The thigh of an exoskeleton is set to length by a spring plunger that drops into a row of holes in a sliding bar. This part holds the plunger, which has an M10 x 1 body 25 mm long and points to the rear. With the middle of the plunger's axis in this part as datum, the bar's front face is 18 mm to the rear. The housing offers a flat post 11 mm inboard, 16 mm wide and 8 mm thick, with M4 threads 13 mm above and 13 mm below the axis. The housing cover ends 20 mm below the axis, and its outer face is 19 mm outboard; nothing may stand more than 2 mm beyond that face. The bar can push on the plunger's tip with 500 N along the thigh. Yearly quantity: 120, used indoors.

The plunger pulls sideways on its thread, so the thread should be long. The block gives it the post's full width, 16 mm, tapped right through.

The bar's 500 N act 18 mm behind the block's middle and turn it with 9 N m. Two screws 26 mm apart resist that with about 350 N each, and at right angles to it each takes half of the 500 N, so together about 430 N. The push also acts 11 mm off the post and tips the block with 5.5 N m, which pulls on one screw with about 170 N. M4 carries both easily. Between thread and screw holes 5.75 mm of metal remain.

The block is 38 mm high, so it clears the cover by 1 mm, and 30 mm deep, which brings it from the post flush with the cover's face. The screw heads are sunk 2.5 mm and stand 1.5 mm proud.

A plain block with three holes is quickest milled from 6061 bar at 120 a year. Corners of 4 mm radius are kind to hands, and the thread is plugged while it is anodised.

CAD program (FreeCAD, mm):

```python
"""Latch block. X to the rear, Y up the thigh, Z outboard; the origin is the middle of the plunger's axis in the block."""

import FreeCAD as App
import Part
from FreeCAD import Vector

CLEAR = {3: 3.4, 4: 4.5, 5: 5.5}
COUNTERBORE = 7.5  # for ISO 4762 M4
HALF_T = 19
LATCH_X0 = -30
LATCH_X1 = -14
LATCH_H = 38
LATCH_SCREW_DY = 13
POST_T = 8
PLUNGER_THREAD = 10

DOWN = Vector(0, 0, -1)


def drill(shape, at, d, depth, way=DOWN):
    return shape.cut(Part.makeCylinder(d / 2, depth, at, way))


LATCH_X = (LATCH_X0 + LATCH_X1) / 2
LATCH_SINK = 2.5

block = Part.makeBox(
    LATCH_X1 - LATCH_X0,
    LATCH_H,
    2 * HALF_T - POST_T,
    Vector(LATCH_X0 - LATCH_X, -LATCH_H / 2, POST_T - HALF_T),
)
block = block.makeFillet(4, [e for e in block.Edges if e.BoundBox.ZLength > 1])
block = drill(block, Vector(LATCH_X0 - LATCH_X, 0, 0), PLUNGER_THREAD, LATCH_X1 - LATCH_X0, Vector(1, 0, 0))
for k in (-1, 1):
    block = drill(block, Vector(0, k * LATCH_SCREW_DY, HALF_T), CLEAR[4], 2 * HALF_T - POST_T)
    block = drill(block, Vector(0, k * LATCH_SCREW_DY, HALF_T), COUNTERBORE, LATCH_SINK)

result = block
Part.show(result)
```
